- Core of a one-hole kitchen tap for mixed and filtered water; 20,000 a year.
- Datum: where the level valve axis (x, right) crosses the upright axis (z), 60 mm above the deck.
- Right: 35 mm cartridge on a floor at x = 16; 7 mm ports on a 17.5 mm circle, outlet lowest; two 4 mm pegs; M38 x 1.5 lock nut from x = 40.
- Left: G1/2 valve, flange at x = -34, seat at x = -13; M40 x 1 cover ring.
- Top: spout axis x = -8.5, rim z = 40. Its O-rings need a 22 mm bore, its bush 23.5 mm. An M5 screw from the back, at z = 35.6, holds the bush. A 5 mm filtered-water nipple turns on the axis, entering a floor at z = 16.5.
- Below: base ring, 38.2 mm bore, top at z = -55; three M10 x 1 hoses and an M8 stud through a 35 mm hole.
- Streams stay apart; 25 bar proof, 80 °C.

The body joins two valves, a swivel and three hoses, and keeps two waters apart at 25 bar.

I cast it in brass CC754S in a metal die with sand cores, then machine the seats. Cutting the cartridge bore from solid would waste 33 cm³ of brass. The three main axes lie in one plane, which becomes the parting plane.

The waterways are straight drillings that meet. Mains risers of 6 mm stand 9 mm either side of the middle. The mixed outlet starts at 7 mm and narrows to 6 mm before it passes between them, which leaves 3 mm of wall on each side; at 7 mm it would be 2.5 mm. Filtered water leaves a chamber round the valve by a 3.2 mm drilling, slanted 20 degrees, to the nipple's port.

The spout socket's wall is 3 mm where water presses on it. At 25 bar it sees 2.5 x 11 / 3 = 9 MPa. The hoses and stud enter a 34 mm well in the pedestal.

CAD program (CadQuery, mm):

```python
"""Body."""

from math import cos, radians, sin, tan
import cadquery as cq

PLAY = 0.2
MOUTH = 0.5  # lead-in chamfer
RELIEF_W, RELIEF_DEPTH, RELIEF_OVER = 2, 0.8, 0.4  # relief behind a 1 mm pitch; an inside one is that much over the thread
AXIS_HEIGHT = 60  # barrel axis above the deck
BARREL_D, BARREL_LEFT, BARREL_RIGHT = 48, -30, 50
PEDESTAL_D, PEDESTAL_BLEND = 41, 3
REGISTER_D, REGISTER_H = 38, 3  # centres the base ring
WELL_D, WELL_TOP = 34, -36  # hollow of the pedestal, for a 35 mm deck hole
SWIVEL_X = -8.5  # the spout's axis, to the left of the pedestal's
NECK_D, NECK_BLEND, NECK_TOP = 28, 2.5, 27
SOCKET_OUTER_D, SOCKET_RIM_D, SOCKET_TOP = 31.5, 29.5, 40
SOCKET_D, SOCKET_FLOOR = 22, 16.5
BUSH_SEAT_D, BUSH_SEAT_DEPTH = 23.5, 8.2  # wider than the O-rings, so that they pass the screw's hole untouched
LEAD_IN = 30  # degrees, wherever an O-ring enters a bore
CARTRIDGE_SHOULDER = 24
PORT_D = 7
PORT_CIRCLE = 8.75
PEG_D = 4
PEG_DRILLED = 3.5
PEG_SIDE = 11.2
PEG_BELOW = 6.5
CARTRIDGE_FLOOR, CARTRIDGE_BORE = 16, 35.3
NUT_X = CARTRIDGE_FLOOR + CARTRIDGE_SHOULDER
NUT_THREAD = 38
NUT_PITCH = 1.5
VALVE_THREAD = 20.955
VALVE_DOWN = 21
VALVE_FACE = -34
VALVE_SEAT = VALVE_FACE + VALVE_DOWN
VALVE_RING_D, VALVE_RING_T = 26, 1.5  # sealing ring DIN 7603
CHAMBER_D, CHAMBER_L, VALVE_INLET_D, VALVE_INLET_L = 26, 11, 11, 4
COVER_THREAD = 40
COVER_BOSS_END = -37
MAINS_AT = [(2, -9), (2, 9)]  # cold and hot hoses
FILTER_AT, STUD_AT = (SWIVEL_X, 0), (12.5, 0)
MAINS_D, FILTER_D, MIXED_D = 6, 4, 5.5
INLET_DEPTH, OUTLET_MOUTH_L = 12.5, 5  # the inlets stop short of the mixed riser, and the outlet narrows to pass the mains risers
MIXED_X = SWIVEL_X + 8
HOSE_THREAD = 10
HOSE_THREAD_DEPTH = 13
HOSE_DRILL_DEPTH = 15
HOSE_SEAL_D, HOSE_SEAL_DEPTH, HOSE_MOUTH_D = 10.5, 5, 11.2
LINK_D, LINK_SLOPE, LINK_Z, LINK_L = 3.2, 20, 10.9, 4  # from the valve's chamber, outside its seat, to the nipple's port
NIPPLE_PORT_D, NIPPLE_PORT_DEPTH = 5.5, 7
NIPPLE_SEAL_D, NIPPLE_SEAL_DEPTH = 7.4, 2.1
BASE_H = 5
STUD_D = 8
STUD_DRILL, STUD_TAPPED, STUD_DRILLED = 6.8, 14, 16
FLANGE_T = 0.8
KEEP_SCREW_D = 5
KEEP_Z = -5.2
OUTLET_Z = -PORT_CIRCLE
INLETS = [(side * PORT_CIRCLE * cos(radians(30)), PORT_CIRCLE * sin(radians(30))) for side in (-1, 1)]
KEEP_SCREW_Z = SOCKET_TOP + FLANGE_T + KEEP_Z
OUTLET_DEPTH = CARTRIDGE_FLOOR - MIXED_X + 1


def turned(at, corners):
    """A half section, closed along its axis and revolved about z, at each point of a workplane."""
    solid = cq.Workplane("XZ").polyline(corners).close().revolve(360, (0, 0, 0), (0, 1, 0)).val()
    return at.eachpoint(lambda loc: solid.moved(loc), True)


def drilled(at, d, depth, angle=140):
    """The room that a drill leaves, down from each point."""
    point = d / 2 / tan(radians(angle / 2))
    return turned(at, [(0, 0), (d / 2, 0), (d / 2, -depth), (0, -depth - point)])


def threaded_end(at, d, length):
    """An outside thread down from the origin: its chamfer, its blank and its relief."""
    major, minor = d / 2, d / 2 - RELIEF_DEPTH
    return turned(at, [
        (0, -length), (minor, -length), (minor, RELIEF_W - length), (major, RELIEF_W - length),
        (major, -RELIEF_DEPTH), (minor, 0), (0, 0),
    ])


def lead_in(at, d):
    """A countersink of that mouth for an O-ring, down from each point."""
    bottom = (0.5 - d / 2) / tan(radians(LEAD_IN))
    return turned(at, [(0, bottom), (0.5, bottom), (d / 2, 0), (0, 0)])


def make_body_outside():
    pedestal = cq.Workplane("XY").circle(PEDESTAL_D / 2).extrude(BASE_H - AXIS_HEIGHT)
    neck = cq.Workplane("XY", origin=(SWIVEL_X, 0, 0)).circle(NECK_D / 2).extrude(NECK_TOP)
    socket = (  # the bellied socket
        cq.Workplane("XZ", origin=(SWIVEL_X, 0, 0))
        .moveTo(0, NECK_TOP)
        .lineTo(NECK_D / 2, NECK_TOP)
        .threePointArc((SOCKET_OUTER_D / 2, (NECK_TOP + SOCKET_TOP) / 2), (SOCKET_RIM_D / 2, SOCKET_TOP))
        .lineTo(0, SOCKET_TOP)
        .close()
        .revolve(360, (0, 0, 0), (0, 1, 0))
    )
    # the creases where the pedestal and the neck meet the barrel
    pedestal_crease = cq.selectors.BoxSelector(
        (-PEDESTAL_D / 2, -PEDESTAL_D / 2, -BARREL_D / 2 - 0.1), (PEDESTAL_D / 2, PEDESTAL_D / 2, -BARREL_D / 4)
    )
    neck_crease = cq.selectors.BoxSelector(
        (SWIVEL_X - NECK_D / 2, -NECK_D / 2, BARREL_D / 4), (SWIVEL_X + NECK_D / 2, NECK_D / 2, BARREL_D / 2 + 0.1)
    )
    return (
        cq.Workplane("YZ", origin=(BARREL_LEFT, 0, 0))
        .circle(BARREL_D / 2)
        .extrude(BARREL_RIGHT - BARREL_LEFT)
        .union(pedestal)
        .edges(pedestal_crease)
        .fillet(PEDESTAL_BLEND)
        .union(neck)
        .edges(neck_crease)
        .fillet(NECK_BLEND)
        .union(socket)
    )


right = cq.Workplane("YZ", origin=(BARREL_RIGHT, 0, 0))
left = cq.Workplane(cq.Plane((VALVE_FACE, 0, 0), (0, 1, 0), (-1, 0, 0)))
floor = cq.Workplane("YZ", origin=(CARTRIDGE_FLOOR, 0, 0))
well = cq.Workplane(cq.Plane((0, 0, WELL_TOP), (1, 0, 0), (0, 0, -1)))

body = make_body_outside()
# threaded boss for the cover ring
boss_end = left.workplane(offset=VALVE_FACE - COVER_BOSS_END)
body = body.union(threaded_end(boss_end, COVER_THREAD, BARREL_LEFT - COVER_BOSS_END))
register = cq.Workplane("XY", origin=(0, 0, BASE_H - AXIS_HEIGHT)).circle(REGISTER_D / 2).extrude(-REGISTER_H)
body = body.union(register).cut(well.circle(WELL_D / 2).extrude(AXIS_HEIGHT))

# cartridge bore, thread and relief
nut_end = cq.Workplane("YZ", origin=(NUT_X, 0, 0))
pegs = [(-PEG_SIDE, -PEG_BELOW), (PEG_SIDE, -PEG_BELOW)]
body = (
    body.cut(right.circle(CARTRIDGE_BORE / 2).extrude(CARTRIDGE_FLOOR - BARREL_RIGHT))
    .cut(right.circle(NUT_THREAD / 2).extrude(NUT_X - BARREL_RIGHT))
    .cut(nut_end.circle((NUT_THREAD + RELIEF_OVER) / 2).extrude(NUT_PITCH, both=True))
    .cut(drilled(floor.pushPoints(INLETS), PORT_D, INLET_DEPTH))
    .cut(drilled(floor.pushPoints([(0, OUTLET_Z)]), PORT_D, OUTLET_MOUTH_L))
    .cut(drilled(floor.pushPoints([(0, OUTLET_Z)]), MAINS_D, OUTLET_DEPTH))
    .cut(drilled(floor.pushPoints(pegs), PEG_D + PLAY, PEG_DRILLED))
)

# G1/2 port: seat of the sealing ring, thread, chamber and inlet
link = (
    cq.Workplane("XY")
    .circle(LINK_D / 2)
    .extrude(LINK_L, both=True)
    .rotate((0, 0, 0), (0, 1, 0), -90 - LINK_SLOPE)
    .translate((VALVE_SEAT, 0, LINK_Z))
)
body = (
    body.cut(left.workplane(offset=-VALVE_RING_T).circle((VALVE_RING_D + PLAY) / 2).extrude(VALVE_DOWN))
    .cut(left.circle(VALVE_THREAD / 2).extrude(-VALVE_DOWN))
    .cut(left.workplane(offset=-VALVE_DOWN).circle(CHAMBER_D / 2).extrude(CHAMBER_L))
    .cut(drilled(left.pushPoints([(0, 0)]), VALVE_INLET_D, VALVE_DOWN + VALVE_INLET_L))
    .cut(link)
)

# swivel socket and the nipple's port
rim = cq.Workplane("XY", origin=(SWIVEL_X, 0, SOCKET_TOP))
bush_seat = cq.Workplane("XY", origin=(SWIVEL_X, 0, SOCKET_TOP - BUSH_SEAT_DEPTH))
nipple = cq.Workplane("XY", origin=(SWIVEL_X, 0, SOCKET_FLOOR))
mixed = cq.Workplane("XY", origin=(MIXED_X, 0, SOCKET_FLOOR))
keep_screw = cq.Workplane("XZ", origin=(SWIVEL_X, 0, KEEP_SCREW_Z))
body = (
    body.cut(rim.circle(SOCKET_D / 2).extrude(SOCKET_FLOOR - SOCKET_TOP))
    .cut(rim.circle(BUSH_SEAT_D / 2).extrude(-BUSH_SEAT_DEPTH))
    .cut(lead_in(rim.pushPoints([(0, 0)]), BUSH_SEAT_D + MOUTH))
    .cut(lead_in(bush_seat.pushPoints([(0, 0)]), BUSH_SEAT_D))
    .cut(nipple.circle(NIPPLE_SEAL_D / 2).extrude(-NIPPLE_SEAL_DEPTH))
    .cut(drilled(nipple.pushPoints([(0, 0)]), NIPPLE_PORT_D, NIPPLE_PORT_DEPTH))
    .cut(drilled(mixed.pushPoints([(0, 0)]), MIXED_D, SOCKET_FLOOR - OUTLET_Z))
    .cut(keep_screw.circle(KEEP_SCREW_D / 2).extrude(-SOCKET_OUTER_D))  # M5 at the back
)

# M10 x 1 hose ports, risers and the stud's hole
hoses = [*MAINS_AT, FILTER_AT]
body = (
    body.cut(well.pushPoints(hoses).circle(HOSE_SEAL_D / 2).extrude(-HOSE_SEAL_DEPTH))
    .cut(lead_in(well.pushPoints(hoses), HOSE_MOUTH_D))
    .cut(well.pushPoints(hoses).circle(HOSE_THREAD / 2).extrude(-HOSE_THREAD_DEPTH))
    .cut(drilled(well.pushPoints(hoses), HOSE_THREAD - 1, HOSE_DRILL_DEPTH))
    .cut(drilled(well.pushPoints(MAINS_AT), MAINS_D, INLETS[0][1] - WELL_TOP))
    .cut(drilled(well.pushPoints([FILTER_AT]), FILTER_D, -WELL_TOP))
    .cut(well.pushPoints([STUD_AT]).circle(STUD_D / 2).extrude(-STUD_TAPPED))
    .cut(drilled(well.pushPoints([STUD_AT]), STUD_DRILL, STUD_DRILLED))
)

result = body
```
